- The translucent front of a status light at the back of a pool robot's handle recess, and also the housing of its lamp board.
- Datum: two stops on the deck, 46 mm left and right of the middle. Depth is measured ahead from them.
- The deck's wall has a notch 120.4 mm wide and 11.1 mm high, open below. Just above the notch, the wall's rear face is at depth 3.2. The lens goes in from below, and the shell's flat top then closes the notch.
- Lamp board: 115 x 7.4 x 1.6 mm, lamps facing ahead, which need 3 mm of room. It goes in from behind and is potted there with its lead.
- Knuckles will press and pull on the lens.
- 3 m of pool water, sun.
- One per robot, 20,000 a year.

Polycarbonate lets light through and is tough enough for knocks from a hand. It must be a UV-stabilised grade, since the plain one yellows and turns brittle in the sun. The lens is a trough, open to the rear, so one core forms the whole inside of the injection moulding.

Outside it measures 120 x 11 mm at the back and narrows by 1° a side, which fills the notch. It is 11 mm deep with a 1.5 mm front wall and rounded front edges.

Inside, a step 6 mm from the back stops the board at its two ends. That leaves 3.5 mm of air for the lamps and 4.4 mm behind the board for resin, which seals board and lead together.

A flange 100 mm wide and 2.8 mm thick rises 2.5 mm above the body, behind the deck's wall. It stops a pull from the front, while the deck's stops take a push. The gate lies on this flange, out of sight.

CAD program (OpenSCAD, mm):

```openscad
// Light lens. Open at z = 0, where it faces the rear.

$fn = 96;

WALL = 2.5;
DRAFT = 1;
LENS_W = 120;
LENS_H = 11;
LENS_L = 11;
LENS_WALL = 1.5;
LENS_SEAT = 6;
LENS_R = 1.6;      // corners at the front face
LENS_FILLET = 1.5; // around the front face
eps = 0.01;

// Hull of one post at each corner of a w by l rectangle with corners r.
module corners(w, l, r) {
    hull()
        for (x = [-1, 1], y = [-1, 1])
            translate([x * (w / 2 - r), y * (l / 2 - r), 0])
                children();
}

// A block or pocket: w by l with corners r at its tip, wider at its root.
module pad(root, tip, w, l, r) {
    grow = (tip - root) * tan(DRAFT);
    corners(w, l, r)
        translate([0, 0, root])
            cylinder(h = tip - root, r1 = r + grow, r2 = r);
}

// Drafted corner post with its top edge rounded.
module lens_post() {
    steps = 24;
    arc_x = LENS_R + LENS_FILLET * (tan(DRAFT) - 1 / cos(DRAFT));
    arc_z = LENS_L - LENS_FILLET;
    rotate_extrude()
        polygon(concat(
            [[0, 0], [LENS_R + LENS_L * tan(DRAFT), 0]],
            [for (i = [0:steps])
                let (a = DRAFT + (90 - DRAFT) * i / steps)
                [arc_x + LENS_FILLET * cos(a), arc_z + LENS_FILLET * sin(a)]],
            [[0, LENS_L]]
        ));
}

module lens_room(depth) {
    pad(-eps, depth, LENS_W - 2 * LENS_WALL - 0.2, LENS_H - 2 * LENS_WALL - 0.2, 0.2);
}

module lens() {
    difference() {
        union() {
            corners(LENS_W - 0.4, LENS_H - 0.42, LENS_R)
                lens_post();
            // flange behind the deck's wall
            translate([-50, 0, 0])
                cube([100, LENS_H / 2 + WALL, 2.8]);
        }
        lens_room(LENS_SEAT);
        pad(-eps, LENS_L - LENS_WALL, LENS_W - 8, LENS_H - 2 * LENS_WALL - 1, 0.5);
    }
}

lens();
```
